A draw tube pulls this part rearward with 23 kN, and it must force two opposed jaws inward. Distances run back from its front face, with the jaws open.

- **Body:** bore 114, 56 long between end stops; travel 16. The rear stop has a 107 opening, 2.5 deep.
- **Jaw hooks:** T-heads 8.94 thick and 30 wide, reaching 39 back and leaning outward to the rear at 13°, middle at radius 37 at the front. Necks, 16 across their fillets, point outward. Each head presses outward with 37 kN and delivers grease 23 back, 11.6 to either side of its middle.
- **Draw nut:** 66 diameter, with a 70 x 4 collar, and 10 from the collar's rear face to its front; it must turn freely.
- **Retaining ring:** 105 x 12, with two flats 77.6 apart that clear the hooks, behind the collar; six M8 on 86 at 45, 90, 135° and opposite, reaching 12.2 in.
- **Cover sleeve:** 56 diameter, 19.5 in.

600 a year, greased, among chips.

The bore and travel fix the length at 56 − 16 = 40. The grooves slide under 37 kN a side, so the plunger is 20MnCr5, turned, milled, case-hardened and ground, with the threads kept soft.

- **Diameter 113.96:** 0.04 play in the bore.
- **T-grooves:** 9 thick, with round ends that spread the stress under the lips, and chamfered mouths so the hooks can enter. The neck slot is 16.4 wide. Beside that slot the lips taper from about 15 thick at the front to 8 at the ring's seat.
- **Rim:** eased 0.2 over 45° to each side of a groove, because the lips spring outward under load.
- **Rear pocket:** the ring seats 30 back and stands 2 out behind, inside the rear stop's opening. A 70.4 recess, 4.1 deep, gives the collar 0.1 of play.
- **Bore 56.4:** slides over the sleeve.
- **Grease:** four holes through the lips feed grooves round the rim.

The model, in FreeCAD:

```python
"""Wedge plunger. z = 0 is its front face, z falls toward the rear, and x runs along the jaws.
BORE_Z and HOOK_GREASE_Z are measured from the chuck's face, 30 in front of the plunger's."""

import FreeCAD as App
import Part
from FreeCAD import Vector
from math import cos, radians, sin, tan

PITCH = {4: 0.7, 5: 0.8, 6: 1, 8: 1.25, 10: 1.5, 12: 1.75}  # ISO metric coarse
CORE = {4: 3.3, 5: 4.2, 6: 5.1, 8: 6.8, 10: 8.5, 12: 10.3}  # tap drills
EDGE = 0.5
PLAY = 0.04  # of the plunger in its bore, over both sides
BODY_L = 91
RECESS_DEEP = 5
BORE_D = 114
BORE_Z = -30
WEDGE, STROKE = 13, 16  # degrees to the axis, and the plunger's travel
GROOVE_X, GROOVE_T = 37, 9  # the T-groove's middle at the plunger's front, and its thickness
HEAD_W = 30
NECK_SLOT = 16.4
MOUTH_L, MOUTH_W = HEAD_W - 1, 11  # chamfer round the groove's mouth
WEDGE_PLAY = 0.06
JAW_X = 32
GREASE_D = 2.5
HOOK_GREASE_Y = (NECK_SLOT + HEAD_W) / 4
HOOK_GREASE_Z = -53
PLUNGER_D, PLUNGER_L = BORE_D - PLAY, BODY_L - RECESS_DEEP + BORE_Z - STROKE
PLUNGER_BORE, PLUNGER_CHAMFER, PLUNGER_FILLET, RING_Z, RING_THREAD = 56.4, 1, 0.8, -30, 15
EASE_ANGLE, EASE_DEEP, EASE_R = 45, 0.2, 8  # the rim is eased to each side of a groove, where the lips spring outward under load
RIM_GREASE_ANGLE, RIM_GREASE_W, RIM_GREASE_DEEP, RIM_GREASE_R = 15, 3, 1, 10  # grooves round the rim, fed from the hooks when the jaws are open
RING_D = 105
RING_PLAY = 0.2
RING_M = 8
RING_CIRCLE = 86
RING_ANGLES = (45, 90, 135, 225, 270, 315)
NUT_D, NUT_FRONT, COLLAR_D, COLLAR_T, COLLAR_PLAY, NUT_ROOM = 66, 10, 70, 4, 0.1, 0.4


def around(circle, angles):
    return [(circle / 2 * cos(radians(a)), circle / 2 * sin(radians(a))) for a in angles]


def flank_x(z, side):
    """How far the hook's inner (-1) or outer (+1) flank lies from the jaw's inner end, which is JAW_X from the axis; z is from the chuck's face."""
    return GROOVE_X - JAW_X + (BORE_Z - z) * tan(radians(WEDGE)) + side * (GROOVE_T - WEDGE_PLAY) / 2 / cos(radians(WEDGE))


RING_SCREWS = around(RING_CIRCLE, RING_ANGLES)
RIM_GREASE_Z = HOOK_GREASE_Z - BORE_Z
LIP_X = JAW_X + flank_x(HOOK_GREASE_Z, 1)
GROOVE_PLANE = App.Placement(Vector(GROOVE_X, 0, 0), App.Rotation(Vector(0, 1, 0), -WEDGE))


def tapped(m, deep):
    """A countersunk blind thread, with the tap drill's hole three pitches deeper."""
    thread = Part.makeCylinder(m / 2, deep)
    sink = Part.makeCone(m / 2 + EDGE, m / 2, EDGE)
    core = Part.makeCylinder(CORE[m] / 2, deep + 3 * PITCH[m])
    return thread.multiFuse([sink, core])


def line(*points):
    """A polyline in the XZ plane."""
    return Part.makePolygon([Vector(x, 0, z) for x, z in points])


def rounded(x, z):
    """The fillet in the section's inner corner at x, z."""
    f = PLUNGER_FILLET
    return Part.Arc(Vector(x, 0, z - f),
                    Vector(x - f + f * cos(radians(45)), 0, z - f + f * sin(radians(45))),
                    Vector(x - f, 0, z)).toShape()


def slot(x, length, width, z):
    """The outline of a round-ended slot along y, its length between the ends' centres."""
    h, w = length / 2, width / 2
    return Part.Wire([
        Part.LineSegment(Vector(x + w, -h, z), Vector(x + w, h, z)).toShape(),
        Part.Arc(Vector(x + w, h, z), Vector(x, h + w, z), Vector(x - w, h, z)).toShape(),
        Part.LineSegment(Vector(x - w, h, z), Vector(x - w, -h, z)).toShape(),
        Part.Arc(Vector(x - w, -h, z), Vector(x, -h - w, z), Vector(x + w, -h, z)).toShape(),
    ])


def slot_arc(radius, width, start, end, z):
    """The face of a round-ended slot along an arc about the axis."""
    w, middle = width / 2, (start + end) / 2

    def at(distance, angle, along=0):
        a = radians(angle)
        return Vector(distance * cos(a) - along * sin(a), distance * sin(a) + along * cos(a), z)

    return Part.Face(Part.Wire([
        Part.Arc(at(radius - w, start), at(radius - w, middle), at(radius - w, end)).toShape(),
        Part.Arc(at(radius - w, end), at(radius, end, w), at(radius + w, end)).toShape(),
        Part.Arc(at(radius + w, end), at(radius + w, middle), at(radius + w, start)).toShape(),
        Part.Arc(at(radius + w, start), at(radius, start, -w), at(radius - w, start)).toShape(),
    ]))


r, c = PLUNGER_D / 2, PLUNGER_CHAMFER
seat, collar, nut = (RING_D + RING_PLAY) / 2, (COLLAR_D + NUT_ROOM) / 2, (NUT_D + NUT_ROOM) / 2
collar_z, nut_z = RING_Z + COLLAR_T + COLLAR_PLAY, RING_Z + NUT_FRONT + NUT_ROOM
section = Part.Wire([
    line((PLUNGER_BORE / 2 + EDGE, 0), (r - c, 0), (r, -c), (r, c - PLUNGER_L), (r - c, -PLUNGER_L),
         (seat + EDGE, -PLUNGER_L), (seat, EDGE - PLUNGER_L), (seat, RING_Z - PLUNGER_FILLET)),
    rounded(seat, RING_Z),
    line((seat - PLUNGER_FILLET, RING_Z), (collar, RING_Z), (collar, collar_z - PLUNGER_FILLET)),
    rounded(collar, collar_z),
    line((collar - PLUNGER_FILLET, collar_z), (nut + EDGE, collar_z), (nut, collar_z + EDGE), (nut, nut_z - PLUNGER_FILLET)),
    rounded(nut, nut_z),
    line((nut - PLUNGER_FILLET, nut_z), (PLUNGER_BORE / 2, nut_z), (PLUNGER_BORE / 2, -EDGE), (PLUNGER_BORE / 2 + EDGE, 0)),
])
plunger = Part.Face(section).revolve(Vector(0, 0, 0), Vector(0, 0, 1), 360)

# T-groove, round-ended to spread the stress under the lips
groove = Part.Face(slot(0, HEAD_W, GROOVE_T, -BODY_L)).extrude(Vector(0, 0, 2 * BODY_L))
groove = groove.fuse(Part.makeBox(r, NECK_SLOT, 2 * BODY_L, Vector(0, -NECK_SLOT / 2, -BODY_L)))
groove.Placement = GROOVE_PLANE
# its chamfered mouth
mouth = Part.makeLoft([slot(GROOVE_X, MOUTH_L, MOUTH_W, 0), slot(GROOVE_X, MOUTH_L, MOUTH_W - GROOVE_T, -GROOVE_T / 2)], True, True)
ease = slot_arc(r - EASE_DEEP + EASE_R, 2 * EASE_R, -EASE_ANGLE, EASE_ANGLE, 0).extrude(Vector(0, 0, -PLUNGER_L))
rim_grease = slot_arc(r - RIM_GREASE_DEEP + RIM_GREASE_R, 2 * RIM_GREASE_R, RIM_GREASE_ANGLE, 180 - RIM_GREASE_ANGLE,
                      RIM_GREASE_Z - RIM_GREASE_W / 2).extrude(Vector(0, 0, RIM_GREASE_W))
for turn in (0, 180):
    for tool in (groove, mouth, ease, rim_grease):
        plunger = plunger.cut(tool.rotated(Vector(0, 0, 0), Vector(0, 0, 1), turn))

for s in (1, -1):
    for y in (HOOK_GREASE_Y, -HOOK_GREASE_Y):
        plunger = plunger.cut(Part.makeCylinder(GREASE_D / 2, r - LIP_X + GREASE_D, Vector(s * r, y, RIM_GREASE_Z), Vector(-s, 0, 0)))
for x, y in RING_SCREWS:
    plunger = plunger.cut(tapped(RING_M, RING_THREAD).translated(Vector(x, y, RING_Z)))

result = plunger.removeSplitter()
Part.show(result)
```
